This part joins a cryopump's motor to its crank housing, holds the shaft's front bearing and leads returning helium, at up to 25 bar, to a hose. From the housing's rear face and the shaft's axis: the housing has a 48 mm bore, a 53.5 mm O-ring recess and M5 threads at ±39, ±20 mm; the bearing, 28 x 7 mm, starts 6 mm inside; the motor's 43.95 mm pilot and four M5 screws on 76 mm meet the part 50 mm back; a tube, 100 mm inside and 110 outside, starts 41 mm back, held by eight M5 rods on 117 mm, at 30° and 60° to the horizontal in each quarter. The hose coupling, M16 x 1.5, points sideways, with a 21 mm hexagon 24.5 mm off its seat; below, two M5 studs end 44.5 mm down and 10.5 mm back, with 4.7 mm nuts 6.5 mm below their tips, and a plate's rim reaches 19 mm back; 300 a year.

One piece turned from 6061-T6 bar keeps bearing and motor pilot on one axis. It is a spool: a 100 mm front flange, a 70 mm neck and a 129 mm rear flange for the tie rods. The neck puts the rear flange 33 mm back, past the plate's rim. The 25 mm between the flanges lets M5 x 16 hexagon screws, 19.5 mm long with their heads, go in from the side.

Four 5 mm holes, 79 mm² in all, pass gas round the bearing. The return port opens from the neck on a spot face 32 mm off the axis.

Two flats give access. One, 36 mm below the axis, lets the stud nuts lift off, as they rise to 39.8 mm. The other, 56 mm to the side, frees the coupling's hexagon for a spanner.

At 25 bar the tube's end pulls each rod with 7,854 x 2.5 / 8 = 2.5 kN. The tube's O-ring sits round a spigot, so slight stretch does not open it.

The part in build123d (millimetres):

```python
"""Motor mount. z = 0 is the housing's rear face; z runs back along the shaft's axis, and y points down."""

from math import cos, radians, sin
from build123d import *

def polar(radius, angle):
    return radius * cos(radians(angle)), radius * sin(radians(angle))


def circle(radius, angles):
    return [polar(radius, a) for a in angles]


def steps(z, *lands):
    """Outline [(r, z), ...] of a round piece that starts at z; each land is (diameter, z of its end)."""
    outline = []
    for d, end in lands:
        outline += [(d / 2, z), (d / 2, end)]
        z = end
    return outline


CROSS = range(0, 360, 90)
DIAGONAL = range(45, 360, 90)
EIGHT = [a + b for a in CROSS for b in (30, 60)]
PITCH = {3: 0.5, 4: 0.7, 5: 0.8, 6: 1, 8: 1, 12: 1, 16: 1.5, 18: 1, 20: 1}  # fine from M8 up
GLAND = 1.55  # depth of a seat for a 2 cord: 22% squeeze
PORT_RECESS = 5.5  # O-ring recess of a threaded port, over the thread's diameter
MOUNT_THREAD = 11.5
SPOT_FACE = 24.5
MOUNT_BORE = 48
MOUNT_HOLES = [(x, y) for x in (-39, 39) for y in (-20, 20)]
MOTOR_FLANGE_D = 129
MOUNT_T = 8
TUBE_Z = 41
MOTOR_Z = 50
TIE_HOLES, MOTOR_HOLES, BYPASS_HOLES = circle(58.5, EIGHT), circle(38, DIAGONAL), circle(18.5, DIAGONAL)
MOUNT_OUT = steps(-6, (MOUNT_BORE - 0.05, 0), (100, MOUNT_T), (70, TUBE_Z - MOUNT_T), (MOTOR_FLANGE_D, TUBE_Z),
                  (99.9, TUBE_Z + 3), (96.1, TUBE_Z + 6.3), (99.9, MOTOR_Z))
MOUNT_IN = steps(-6, (28.03, 1), (24, 6), (44, MOTOR_Z))
RETURN_Z, RETURN_FLAT = TUBE_Z / 2, 32
NUT_FLAT, SPANNER_FLAT = 36, 56  # the flanges clear the stud nuts and a spanner on the return coupling
HIGH = (Align.CENTER, Align.CENTER, Align.MAX)


def turned(outside, inside=None):
    for outline, mode in ((outside, Mode.ADD), (inside, Mode.SUBTRACT)):
        if outline:
            with BuildSketch(Plane.XZ) as half:
                Polygon((0, outline[0][1]), *outline, (0, outline[-1][1]), align=None)
            revolve(half.sketch, Axis.Z, mode=mode)


def holes(face, places, d, depth):
    with Locations(face), Locations(*places):
        Cylinder(d / 2, depth, align=HIGH, mode=Mode.SUBTRACT)


def tapped(face, places, d, depth):
    """Blind threads, drilled two pitches deeper."""
    holes(face, places, d, depth)
    holes(face, places, d - PITCH[d], depth + 2 * PITCH[d])


def above(z):
    return Plane.XY.offset(z)


def side(radius, angle, z):
    return Plane((*polar(radius, angle), z), x_dir=(0, 0, 1), z_dir=(*polar(1, angle), 0))


CENTRE = [(0, 0)]

with BuildPart() as mount:
    turned(MOUNT_OUT, MOUNT_IN)
    with Locations(Pos(Y=NUT_FLAT) * Rot(Z=90), Pos(SPANNER_FLAT, 0, TUBE_Z - MOUNT_T)):
        Box(20, MOTOR_FLANGE_D, MOUNT_T, align=(Align.MIN, Align.CENTER, Align.MIN), mode=Mode.SUBTRACT)
    holes(above(MOUNT_T), MOUNT_HOLES, 5.5, MOUNT_T)
    holes(above(6), BYPASS_HOLES, 5, 12)  # return gas passes the bearing
    holes(above(TUBE_Z), TIE_HOLES, 5, MOUNT_T)
    tapped(above(MOTOR_Z), MOTOR_HOLES, 5, MOUNT_THREAD)
    seat = side(RETURN_FLAT, 0, RETURN_Z)
    holes(seat.offset(5), CENTRE, SPOT_FACE, 5)
    holes(seat, CENTRE, 16 + PORT_RECESS, GLAND)
    holes(seat, CENTRE, 16, 15)

result = mount.part
```
